A rubber wiper 1.5 mm thick needs a stiff back that lies flat on a carriage's plastic end cap, takes the heads of two M3 screws and keeps two rubber stops in place by their 10 mm flanges. From the rail's base and middle, the screws are at ±23.5 mm, 30.5 mm up, the 8 mm shanks of the stops at ±15 mm, 21 mm up, an M4 nipple at −17.25 mm, 40 mm up, and a 15 mm ball screw with its rubber lip at 32 mm. The rubber must reach past its back on every side towards a channel 61 mm wide, whose floor is 10.5 mm up over the middle 22 mm and rises to 15 mm at the walls, and stay below the cap's top, 45 mm up. 10,000 a year are wanted.

Flat, thin and full of holes, this is work for a compound die: DC01 sheet, pierced and blanked in one stroke, so the holes stay true to the outline. Phosphating and a bonding agent let the rubber bond.

At 0.6 mm the plate leaves 0.9 mm of the wiper's thickness for rubber over it. It is 58 mm wide, 1.5 mm short of each channel wall, which gives the rubber a free edge and keeps steel off the rail. The 19 mm centre hole leaves room for a flexible lip round the screw.

The 8.2 mm holes pass the shanks of the stops but hold their flanges by 0.9 mm all round. The push of an overrun goes into the cap behind, so the plate only has to keep the stops from falling out.

The part in build123d (millimetres):

```python
"""Seal plate. The end seal's steel back; y = 0 lies on the cap."""

from build123d import *

AXIS_Z = 32  # the screw's axis
CLEARANCE = {3: 3.4, 4: 4.5, 5: 5.5, 6: 6.6}
CHANNEL_W = 61
FLOOR_Z, FLOOR_FLAT_W, CORNER_Z, CORNER_R = 10.5, 22, 15, 3
ROW_X = 30.25
TURN_R = 6.5
BLOCK_CHAMFER = 1
CAP_H = 45
CAP_M = 3
CAP_SCREW_X = 23.5
CAP_SCREW_Z = 30.5
PORT_Z = 40
SEAL_GAP = 0.2
PLATE_T, PLATE_INSET, PLATE_BORE_D, PLATE_PORT_D = 0.6, 1.3, 19, 4.2
BUMPER_D = 8
BUMPER_X = 15
BUMPER_Z = 21
BUMPER_PLAY = 0.2
RETURN_X = ROW_X - 2 * TURN_R  # from the middle to the grease nipple
SIDES = (-1, 1)
CAP_HOLES = [(s * CAP_SCREW_X, CAP_SCREW_Z) for s in SIDES]
BUMPERS = [(s * BUMPER_X, BUMPER_Z) for s in SIDES]
PORT = (-RETURN_X, PORT_Z)


def across(y):
    """The plane across the rail at y; its sketch coordinates are x and z, and it faces -y."""
    return Plane.XZ.offset(-y)


def channel_outline(width, gap, top, corner):
    """The outline of what runs in the rail: gap above its floor, with chamfered top corners."""
    half = [(FLOOR_FLAT_W / 2, FLOOR_Z + gap), (width / 2, CORNER_Z + gap), (width / 2, top - corner), (width / 2 - corner, top)]
    with BuildSketch() as outline:
        Polygon(*half, *[(-x, z) for x, z in reversed(half)], align=None)
        fillet(outline.vertices().group_by(Axis.Y)[1], CORNER_R)
    return outline.sketch


def plate_outline():
    outline = channel_outline(CHANNEL_W - 2 * (SEAL_GAP + PLATE_INSET), SEAL_GAP + PLATE_INSET, CAP_H - PLATE_INSET, BLOCK_CHAMFER)
    with BuildSketch() as plate:
        add(outline)
        for d, places in ((PLATE_BORE_D, [(0, AXIS_Z)]), (CLEARANCE[CAP_M], CAP_HOLES), (PLATE_PORT_D, [PORT]), (BUMPER_D + BUMPER_PLAY, BUMPERS)):
            with Locations(*places):
                Circle(d / 2, mode=Mode.SUBTRACT)
    return plate.sketch


outline = plate_outline()
with BuildPart() as plate:
    with BuildSketch(across(0)):
        add(outline)
    extrude(amount=-PLATE_T)

result = plate.part
```
